Wanted: a bracket that carries the ball joint of a small robot's shoulder, for either side of the body.

From the ball's centre, with x toward the girdle plate and z out of the socket: the plate's face is at x = 50, with screw holes for M4 at y = ±13 and a 4 mm dowel hole between, all at z = −10. The joint's brass seat is 20 mm in diameter, 12 mm long, and ends at z = +3. A 4 mm key reaches the ball from behind.

One tendon passes parallel to z at x = 0, 21.5 mm to the inner side, through two eyelets set back to back (shanks 8 × 3.9 mm, flanges 17 mm). A 2 mm fibre cord ends in a knot behind the bracket, 19 mm from the centre and 145° round from x, on the side away from that tendon. With the arm well forward, that cord lies across the socket's front edge.

The tendons press the ball toward the plate with up to 1150 N. Four a year.

Left and right differ only in which side the tendon and cord take. Making both sets of holes on every bracket gives one part instead of two.

The body is a disc of 28 mm radius on a foot 42 mm wide, milled from 6061. It is 8 mm thick because two eyelet shanks need 7.8 mm. The ball stands 10 mm off the plate's middle, so 1150 N bends it with 11.5 N m, about 33 MPa at the weakest section of the foot.

A 30 mm boss surrounds the press-fit bore. The eyelets' flanges would cut into it, so two scallops of 9 mm radius make room and still leave 2.5 mm of wall beside the seat. The boss's rim is rounded to 3 mm, since a sharp edge would saw the cord. The cord's 2.5 mm holes are rounded to 2 mm radius where it enters, and polished. A countersink is not enough: even with the arm hanging, the cord leaves its hole about 40° off the hole's axis, so it would bend and rub on the sharp corner at the bottom of the countersink. The rounds end 0.75 mm short of the boss.

Two M4 threads and a dowel hold the foot. Five 4.5 mm holes also pass the plate.

The model, in FreeCAD:

```python
"""Shoulder bracket."""

import math
import FreeCAD as App
import Part
from FreeCAD import Vector

CORE = {3: 2.5, 4: 3.3, 6: 5}
CLEAR = {3: 3.4, 4: 4.5}
LEAD_IN = 0.3
DOWEL_D = 4
DOWEL_L = 12
DOWEL_GRIP = 0.03
EYELET_D = 8
SOCKET_D = 20
SOCKET_L = 12
SOCKET_LIP = 3
SOCKET_SEAT = SOCKET_D - 0.06
SHOULDER_AT = (-50, 104, -56)
BRACKET_T = 8
BRACKET_BACK = 14
SHOULDER_BOSS_D = 30
SHOULDER_DISC_R, SHOULDER_FOOT_W, SHOULDER_HOLE_R, SHOULDER_SCREW = 28, 42, 21.5, 13
ARM_CORD_R, ARM_CORD_ANGLE, ARM_CORD_HOLE, ARM_CORD_ROUND, SCALLOP_R = 19, 145, 2.5, 2, 9  # where the fibre cord ends, behind the bracket, and the boss's room for an eyelet
BOSS_RIM = 3  # with the arm forward, that cord rides on the boss's rounded rim
PLATE_T = 4
X = Vector(1, 0, 0)
Z = Vector(0, 0, 1)
BOTH = (-1, 1)


def sin(degrees):
    return math.sin(math.radians(degrees))


def cos(degrees):
    return math.cos(math.radians(degrees))


def polar(r, degrees):
    return (r * cos(degrees), r * sin(degrees))


def hole(at, along, d, depth, **more):
    """A drilled hole, depth deep at its full diameter; more: tap, tap_depth, ream, countersink."""
    return dict(at=Vector(*at), along=Vector(along), d=d, depth=depth, **more)


def tapped(at, along, size, thread):
    return hole(at, along, CORE[size], thread + size * 0.6, tap=size, tap_depth=thread)


def reamed(at, along, d, depth):
    return hole(at, along, round(d - 0.2, 1), depth + 1, ream=d, countersink=d + 2 * LEAD_IN)


def drill(part, holes):
    """Cuts the holes from the part."""
    for h in holes:
        at, along = h["at"], h["along"]
        r, depth = h.get("ream", h["d"]) / 2, h["depth"]
        mouth = h.get("tap", 2 * r) / 2
        sink = h.get("countersink", 2 * mouth) / 2
        tools = [Part.makeCylinder(r, depth, at, along), Part.makeCone(r, 0, 0.6 * r, at + along * depth, along)]
        if "tap" in h:
            tools.append(Part.makeCylinder(mouth, h["tap_depth"], at, along))
        if sink > mouth:
            tools.append(Part.makeCone(sink, mouth, sink - mouth, at, along))
        part = part.cut(tools)
    return part.removeSplitter()


BRACKET_FACE = BRACKET_T - BRACKET_BACK
BRACKET_MIDDLE = BRACKET_T / 2 - BRACKET_BACK
SHOULDER_REACH = -SHOULDER_AT[0]
PUSH_OUT_HOLE = hole((0, 0, SOCKET_LIP), -Z, 10, SOCKET_LIP + BRACKET_BACK + 1)  # a key reaches the ball's hexagon socket here too
SHOULDER_FACE_HOLES = [hole((*at, BRACKET_FACE), -Z, CLEAR[4], BRACKET_T + 1, countersink=7) for at in (*(polar(SHOULDER_HOLE_R, a) for a in (-45, 0, 45, 180)), (33, 0))]
ARM_CORD_HOLES = [hole((*polar(ARM_CORD_R, k * ARM_CORD_ANGLE), BRACKET_FACE), -Z, ARM_CORD_HOLE, BRACKET_T + 1) for k in BOTH]


def eyelet_seats(*spots):
    """Through a bracket, for eyelets; each with its lead-in on the face, then on the back."""
    return [hole((*at, BRACKET_FACE), -Z, EYELET_D - 0.2, 1, countersink=EYELET_D + 2 * LEAD_IN) for at in spots], [reamed((*at, -BRACKET_BACK), Z, EYELET_D, BRACKET_T) for at in spots]


SHOULDER_EYELET_SEATS = eyelet_seats(*((0, k * SHOULDER_HOLE_R) for k in BOTH))


def dowel_seat(at, along, depth):
    return hole(at, along, DOWEL_D - 0.2, depth + 2, ream=DOWEL_D - DOWEL_GRIP)


def bracket_foot_holes(reach, screw):
    return [dowel_seat((reach, 0, BRACKET_MIDDLE), -X, DOWEL_L - PLATE_T), *(tapped((reach, k * screw, BRACKET_MIDDLE), -X, 4, 9) for k in BOTH)]


def make_bracket(plate, boss, holes):
    bracket = plate.fuse(boss).removeSplitter()
    bracket = bracket.cut(Part.makeCylinder(SOCKET_SEAT / 2, SOCKET_L, Vector(0, 0, SOCKET_LIP - SOCKET_L)))
    bracket = bracket.cut(Part.makeCone(SOCKET_SEAT / 2, SOCKET_SEAT / 2 + LEAD_IN, LEAD_IN, Vector(0, 0, SOCKET_LIP - LEAD_IN)))
    return drill(bracket, [PUSH_OUT_HOLE, *holes])


def make_boss(d, scallops=()):
    """A boss with a rounded rim, and chamfered scallops."""
    height = SOCKET_LIP - BRACKET_FACE
    boss = Part.makeCylinder(d / 2, height, Vector(0, 0, BRACKET_FACE))
    rim = [e for e in boss.Edges if isinstance(e.Curve, Part.Circle) and abs(e.CenterOfMass.z - SOCKET_LIP) < 0.01]
    boss = boss.makeFillet(BOSS_RIM, rim)
    for h in scallops:
        x, y = h["at"].x, h["at"].y
        boss = boss.cut(Part.makeCylinder(SCALLOP_R, height, Vector(x, y, BRACKET_FACE)))
        boss = boss.cut(Part.makeCone(SCALLOP_R, SCALLOP_R + LEAD_IN, LEAD_IN, Vector(x, y, SOCKET_LIP - LEAD_IN)))
    return boss


def shoulder_bracket_plate():
    """A disc about the ball, on a foot that reaches the plate."""
    disc = Part.makeCylinder(SHOULDER_DISC_R, BRACKET_T, Vector(0, 0, -BRACKET_BACK))
    foot = Part.makeBox(SHOULDER_REACH, SHOULDER_FOOT_W, BRACKET_T, Vector(0, -SHOULDER_FOOT_W / 2, -BRACKET_BACK))
    plate = disc.fuse(foot).removeSplitter()
    corners = [e for e in plate.Edges if 0 < e.CenterOfMass.x < SHOULDER_DISC_R and abs(abs(e.CenterOfMass.y) - SHOULDER_FOOT_W / 2) < 0.01]
    return plate.makeFillet(10, corners)


holes = SHOULDER_FACE_HOLES + ARM_CORD_HOLES + sum(SHOULDER_EYELET_SEATS, []) + bracket_foot_holes(SHOULDER_REACH, SHOULDER_SCREW)
bracket = make_bracket(shoulder_bracket_plate(), make_boss(SHOULDER_BOSS_D, SHOULDER_EYELET_SEATS[0]), holes)
cord_mouths = [e for e in bracket.Edges if isinstance(e.Curve, Part.Circle) and abs(e.Curve.Radius - ARM_CORD_HOLE / 2) < 0.01 and abs(e.CenterOfMass.z - BRACKET_FACE) < 0.01]
bracket = bracket.makeFillet(ARM_CORD_ROUND, cord_mouths)  # the cord bends here; polished

result = bracket
Part.show(result)
```
